Where each arm of a spray drone enters the body, there is a gap that lets in wash water. Close it.

The arm is an aluminium tube, 38 mm round with four flats 36 mm apart. It leaves the body square to a nearly flat face. The flats bear in the body's socket, but between them the round parts stand clear: the socket's mouth is 40.6 mm across there, a gap of 1.3 mm a side. Measured from the tube's axis, the face is flat for 28 mm upward, 24 mm downward and more to the sides. Along the tube there is free room for 100 mm.

The part is pushed on from the tube's free end before anything else is mounted there. It sees sun, pesticide and daily hosing, and no load. Four to a drone, 12,000 a year.

A rubber ring that grips the tube and lies against the body closes the gap without glue or screws. EPDM stands sun and water, and pressing suits a small solid ring.

The bore repeats the tube's section, round with four flats, and is 0.5 mm smaller all round. The ring is therefore stretched on and seals on the flats as well as on the round parts; a plain round bore would leave openings at the flats.

Against the body it has a flange 48 mm across and 3 mm thick, the last 1 mm of it bevelled at the rim. This covers the 40.6 mm mouth with 3.7 mm to spare all round. Stretched on the tube, the rim moves out by about 0.4 mm and so stands that far past the 24 mm of flat face below the axis; the mouth stays covered. Behind the flange a sleeve about 44 mm across runs on, for a total length of 7 mm, which gives the grip some length and keeps the flange square. The outside only gets smaller away from the flange, so the ring lifts straight out of its mould.

CAD program (CadQuery, mm):

```python
"""Root collar."""

import cadquery as cq

INNER_D = 38
INNER_FLATS = 36

collar = (
    cq.Workplane("XZ")
    .polyline([(0, 0), (24, 0), (24, 2), (23, 3), (22, 3), (21.8, 6), (20.8, 7), (0, 7)])
    .close()
    .revolve(360, (0, 0), (0, 1))
)

bore = (
    cq.Workplane("XY")
    .circle(INNER_D / 2 - 0.5)
    .extrude(7)
    .intersect(cq.Workplane("XY").rect(INNER_FLATS - 1, INNER_FLATS - 1).extrude(7))
)

result = collar.cut(bore)
```
